Two output busbars enter a cabinet low at the front. The connected battery keeps them at up to 1,000 V even when the machine is off. Cover their inner ends so that no finger reaches them with the doors open. An electrician must be able to see the joints, and to take the cover off with the cables connected. 200 a year.

Datums: the floor plate's top, the frame's front face, and the midpoint between the bars.

- Bars at ±45 mm, 10 mm thick, 10 to 50 mm up, ending 140 mm back
- Cables, 13 mm thick, rising 125 mm back at −33 and +57 mm; lug palms 20 mm wide, lugs ending 74 mm up
- Earthed brackets reaching to −110 mm
- Frame sill from 0 to 30 mm back, underside 69 mm up; the front below it is closed
- Corner post from +114 mm
- M5 threads in the floor at −128 and +103 mm, 72 and 146 mm back
- Other equipment and its wires from 200 mm back
- The battery's sense wires, 7 mm thick together, rising 124 mm back at −136 mm, from 59 mm up

The joints must stay visible beside 1,000 V, so the cover is a hood of clear, flame-retardant polycarbonate. It is cut from 2 mm sheet and bent hot to a 4 mm inside radius.

Inside it is 203 mm wide and 80 mm high, which leaves 30 mm above the bars. Feet 23 mm wide take the four floor screws and end 2 mm short of the corner post.

The hood's front edge stops 4 mm behind the sill. Below the sill a finger could still come in from the side, so both side walls carry a tongue that reaches 24 mm further forward under it.

The cables leave through two 22 mm holes. A 20 mm lug passes them, so that the hood can slide up the cables. As drawn it can't with the lugs tight: first it must come 20 mm back from under the sill, and the holes give only 4.5 mm. The cables would have to bend the other 15.5 mm aside in the 6 mm between lug and hood. So the tongues must become two separate angles, which lie on the feet against the outside of the walls, under the front floor screws. Unscrewed, they are drawn back and lifted out, and the hood then rises straight up the cables. On the way up the left foot also meets the sense wires by 4.5 mm, and they must be eased aside. Beside a 13 mm cable at most 9 mm stays open, too little for a finger.

The part in OpenSCAD (millimetres):

```openscad
// Output guard. A hood over the output bars, which the pack keeps live. Its sides reach under the sill, and as drawn they hold it there while the cables are connected.
// The midpoint between the bars is at x = 326, the frame's front face at y = 0; z = 0 is the underside of the hood's top, 80 above the floor plate.

$fn = 96;
eps = 0.01;

CLEAR_5 = 5.5;

BASE_Z = 105;
TUBE = 60;
DECK_Z = BASE_Z + TUBE;
SILL_Z = 257;
SILL_H = 40;
FLOOR_T = 3;
FLOOR_Z = DECK_Z + FLOOR_T;
SEAM = 1.5;
PLINTH_TOP = SILL_Z - SILL_H / 2 - SEAM;
OUTPUT_XS = [281, 371];
OUTPUT_T = 10;
OUTPUT_LUG_Y = 125;
HOOD_T = 2;
HOOD_R = 4;
LUG_PASSAGE = 22;
SHIELD_R = 5;
left = 212;
right = 415;
front = 34;
back = 175;
OUTPUT_SHIELD_Z = 80;  // from the floor
OUTPUT_SHIELD_FOOT = 23;
UNDER_SILL = 24;
OUTPUT_SHIELD_SCREW_XS = [198, 429];
OUTPUT_SHIELD_SCREW_YS = [72, 146];
LUG_50_BARREL = 14;
low = -OUTPUT_SHIELD_Z;

function normal(a, b) = [a.y - b.y, b.x - a.x] / norm(b - a);

// One face of a folded sheet, off to the left of the line of corners; each bend is square.
function face(points, t, radius, off) =
    let (last = len(points) - 1, step = 360 / $fn)
    [
        points[0] + off * normal(points[0], points[1]),
        for (i = [1 : last - 1])
            let (
                m = normal(points[i - 1], points[i]),
                n = normal(points[i], points[i + 1]),
                k = cross(m, n) > 0 ? radius + t : -radius,
                centre = points[i] + k * (m + n)
            )
            for (j = [0 : $fn / 4])
                centre - (k - off) * (m * cos(j * step) + n * sin(j * step)),
        points[last] + off * normal(points[last - 1], points[last])
    ];

// Sheet that lies to the left of a line of corners, bent at each with the given inside radius.
module folded(points, t, length, radius) {
    near = face(points, t, radius, 0);
    far = face(points, t, radius, t);
    linear_extrude(length)
        polygon(concat(near, [for (i = [len(far) - 1 : -1 : 0]) far[i]]));
}

module hood() {
    translate([0, back - HOOD_R, 0])
        rotate([90, 0, 0])
            folded([[left - OUTPUT_SHIELD_FOOT, low], [left, low], [left, 0],
                    [right, 0], [right, low], [right + OUTPUT_SHIELD_FOOT, low]],
                   HOOD_T, back - HOOD_R - front, HOOD_R);
}

// The sides' reach under the sill.
module tongues() {
    z0 = low + HOOD_R + HOOD_T + 1;
    z1 = low + PLINTH_TOP - FLOOR_Z - 2;
    for (x = [left - HOOD_T, right])
        translate([x, front - UNDER_SILL, z0])
            cube([HOOD_T, UNDER_SILL + eps, z1 - z0]);
}

// The guard's back edge, folded down.
module skirt() {
    translate([left + SHIELD_R, 0, 0])
        rotate([90, 0, 90])
            folded([[back - HOOD_R - 1, 0], [back, 0], [back, -(OUTPUT_SHIELD_Z - 3)]],
                   HOOD_T, right - left - 2 * SHIELD_R, HOOD_R);
}

module hole(d, x, y, z) {
    translate([x, y, z - eps])
        cylinder(d = d, h = HOOD_T + 2 * eps);
}

difference() {
    union() {
        hood();
        tongues();
        skirt();
    }
    for (x = OUTPUT_XS)
        hole(LUG_PASSAGE, x + (OUTPUT_T + LUG_50_BARREL) / 2, OUTPUT_LUG_Y, 0);
    for (x = OUTPUT_SHIELD_SCREW_XS, y = OUTPUT_SHIELD_SCREW_YS)
        hole(CLEAR_5, x, y, low);
}
```
